One washer for three places on a lifting vehicle, all under M10 cap screws with 16 mm heads:

- On a steel plate, over a 14 mm hole.
- Under a steel plate, below a 20 mm hole. The foot of a guide post stands in the hole and ends 0.5 mm short of the washer, so that the screw clamps the plate.
- On top of that guide post, 25 mm across. Here it is also the lift's upper stop: a bush with a 25.12 mm bore comes up against it, with up to 3 kN if the lift overruns.

The post, with washer fitted, is pushed up through a 35 mm hole during assembly. Indoor air, oily near the posts. Twelve per vehicle, 1,800 a year.

The outside diameter has to suit all three places. It must be over 25.12 mm to stop the bush and under 35 to pass the assembly hole, so I take 30. That gives the bush a ring 2.4 mm wide, and leaves 2.5 mm all round in the hole.

At 3 kN the ring sees 3,000 / 211 mm² = 14 MPa of pressure. The bush lifts the ring and only the screw's head holds it down, so the washer, 4 mm thick, shears round the head: 3,000 / (π × 16 × 4) = 15 MPa. It also bends, over the 5.8 mm from the head's edge to the middle of the ring. As a twisted ring it sees 6 × 3,000 × 5.8 / (2π × 4² × 5.5 × ln(15 / 5.5)) = 188 MPa at the bore, under the 235 MPa at which S235 yields. The same thickness bridges the 14 mm hole, on which the screw head alone would lap by just 1 mm. Under the plate it spans 20 mm, 2 mm beyond the head all round. There it gives way at 2π × (235 × 4² / 4) × 9.5 / 2 = 28 kN, about what an M10 screw of class 8.8 can pull at full torque, so that screw is tightened to 35 N m only, for some 18 kN.

The bore is 11 mm, the normal clearance for M10. Laser-cut S235 is strong enough; the blanks are tumbled to take off the burr, then zinc-plated.

CAD program (FreeCAD, mm):

```python
"""Clamp washer."""

import FreeCAD as App
import Part
from FreeCAD import Vector

WASHER_T = 4
CLEAR = {3: 3.4, 4: 4.5, 5: 5.5, 6: 6.6, 8: 9, 10: 11}


def disc(d, z0, z1):
    return Part.makeCylinder(d / 2, abs(z1 - z0), Vector(0, 0, min(z0, z1)))


washer = disc(30, 0, WASHER_T).cut(disc(CLEAR[10], 0, WASHER_T))

result = washer
Part.show(result)
```
